A busway plug-in unit, 244 mm wide and 282 high, needs a door that opens 90° or more and withstands a 110 N pull at its top. Taking x from the middle, y back from the front and z from the underside, it shuts against a lip at y −0.5 and hangs on two 40 mm butt hinges at x ±62, with pins at y 1.8, z −8 and flat leaves from z −5.5 to 12; a latch passes out at x −7 to 12, z 274.7 to 277.3, hooks right to x 20 at y −3, and swings 9° left to release. It carries a 9.7 mm release screw at x 28, z 250, its catch's posts at x 7.5 and 81.5, z 264, and x 81.5, z 233, a nameplate, a blanking plate and an earth lead; 2,000 a year, indoors.

Folded rims let a thin sheet stay flat and cover the case's edges. The door is 1.5 mm DC01, laser-cut and folded, then powder coated once the hinges are welded on, because welding would burn the paint.

The side and top rims reach back to y 10 and clear the case by 1.2 mm. The face runs 8 mm below the case, down to the line of the hinge pins. Without this skirt, 5.5 mm of each leaf's 17.5 mm flat would have nothing to be welded to.

The latch needs a notch in the top edge, from x −13 to 16.5. Its hook then overlaps the face by 3.5 mm when shut, and clears the notch's edge by over 1 mm when swung aside. The hook's face is 1 mm in front of the door, so the latch can drop in freely.

The release screw turns in a 10.1 mm hole. A 35 × 68.5 mm window is cut for the blanking plate to close.

The model, in build123d:

```python
"""Door."""

from math import cos, radians, sin
from build123d import *

SHEET = 1.5
M4_CLEAR = 4.5
WIDTH = 244
HEIGHT = 282
LIP = 12
DOOR_GAP, RIM_GAP, DOOR_RIM, DOOR_SKIRT = 0.5, 1.2, 10, 8
DOOR_IN, DOOR_OUT = -DOOR_GAP, -DOOR_GAP - SHEET
LATCH_NOTCH = (-13, 16.5, 272.5)  # from x, to x, from z
WINDOW, WINDOW_AT, WINDOW_SCREWS = (35, 68.5), (-80.5, 113.5), [(0, -49), (0, 49)]
NAMEPLATE_AT = (-62, 32.5)
NAMEPLATE_RIVETS = [(x, z) for x in (-32, 32) for z in (-20.5, 20.5)]
DOOR_EARTH = (76.5, 55.5)
DEFEAT_AT = (28, 250)
DEFEAT_D = 9.7
POSTS = [(-20.5, 14), (53.5, 14), (53.5, -17)]
POST_D = 4.2


def turned(point, angle, about=(0, 0)):
    c, s = cos(radians(angle)), sin(radians(angle))
    return about[0] + point[0] * c - point[1] * s, about[1] + point[0] * s + point[1] * c


SUBTRACT = Mode.SUBTRACT


class Outline(BaseSketchObject):
    """A polygon; a third number rounds that corner."""

    def __init__(self, *corners, mode=Mode.ADD):
        face = Polygon(*[c[:2] for c in corners], align=None, mode=Mode.PRIVATE).face()
        for x, y, radius in [c for c in corners if len(c) == 3]:
            face = face.fillet_2d(radius, [face.vertices().sort_by_distance((x, y, 0))[0]])
        super().__init__(face, mode=mode)


def bent(t, *path, r=None):
    """The section of a sheet bent along this middle line, with the inner radius r, or a corner's own."""
    points = [Vector(p[:2]) for p in path]
    ways = [(b - a).normalized() for a, b in zip(points, points[1:])]
    left, right = [], []
    for corner, point, before, after in zip(path, points, ways[:1] + ways, ways + ways[-1:]):
        mitre = (before + after).rotate(Axis.Z, 90) * t / 2 / (1 + before.dot(after))
        turn, inner = before.cross(after).Z, corner[2] if len(corner) == 3 else r or t
        for side, edge in ((1, left), (-1, right)):
            x, y, _ = point + mitre * side
            edge.append((x, y) if before == after else (x, y, inner if turn * side > 0 else inner + t))
    Outline(*right, *left[::-1])


def both_sides(*half):
    return [(-x, *rest) for x, *rest in half[::-1]] + list(half)


def span(x0, x1, y0, y1, mode=Mode.ADD):
    with Locations(((x0 + x1) / 2, (y0 + y1) / 2)):
        Rectangle(abs(x1 - x0), abs(y1 - y0), mode=mode)


def circles(d, *places, mode=SUBTRACT):
    with Locations(*places):
        Circle(d / 2, mode=mode)


def at_x(x):
    return Plane.YZ.offset(x)


def at_y(y):
    return Plane.XZ.offset(-y)  # faces the front


def at_z(z):
    return Plane.XY.offset(z)


def block(plane, x0, x1, y0, y1, height, taper=0, mode=Mode.ADD):
    with BuildSketch(plane) as sketch:
        span(x0, x1, y0, y1)
    extrude(sketch.sketch, height, taper=taper, mode=mode)


def shifted(places, by):
    return [turned(place, 0, by) for place in places]


side, top, face = WIDTH / 2 + RIM_GAP, HEIGHT + RIM_GAP, DOOR_IN - SHEET / 2
with BuildPart() as door:
    with BuildSketch(at_z(-DOOR_SKIRT)):
        bent(SHEET, *both_sides((side + SHEET / 2, face), (side + SHEET / 2, DOOR_RIM)))
    extrude(amount=DOOR_SKIRT + top - SHEET)
    fillet(door.edges().filter_by(Axis.X).group_by(Axis.Y)[-1].group_by(Axis.Z)[0], DOOR_SKIRT)
    with BuildSketch(Plane.YZ):
        bent(SHEET, (face, top - LIP), (face, top + SHEET / 2), (DOOR_RIM, top + SHEET / 2))
    extrude(amount=side - SHEET, both=True)
    block(at_z(top), 0.4 - side, side - 0.4, DOOR_IN + SHEET, DOOR_RIM, SHEET)  # the rims close the corners
    for x in (-side - SHEET, side):
        block(at_x(x), DOOR_IN + SHEET, DOOR_RIM, top - LIP, top + SHEET, SHEET)
    block(at_y(DOOR_OUT), *LATCH_NOTCH, top + SHEET, -2 * SHEET - 0.5, mode=SUBTRACT)
    with BuildSketch(at_y(DOOR_IN)):
        with Locations(WINDOW_AT):
            Rectangle(*WINDOW)
            circles(M4_CLEAR, *WINDOW_SCREWS, mode=Mode.ADD)
        with Locations(DEFEAT_AT):
            Circle(DEFEAT_D / 2 + 0.2)
            circles(POST_D, *POSTS, mode=Mode.ADD)
        circles(2.6, *shifted(NAMEPLATE_RIVETS, NAMEPLATE_AT), mode=Mode.ADD)
        circles(4, DOOR_EARTH, mode=Mode.ADD)
    extrude(amount=SHEET, mode=SUBTRACT)

result = door.part
```
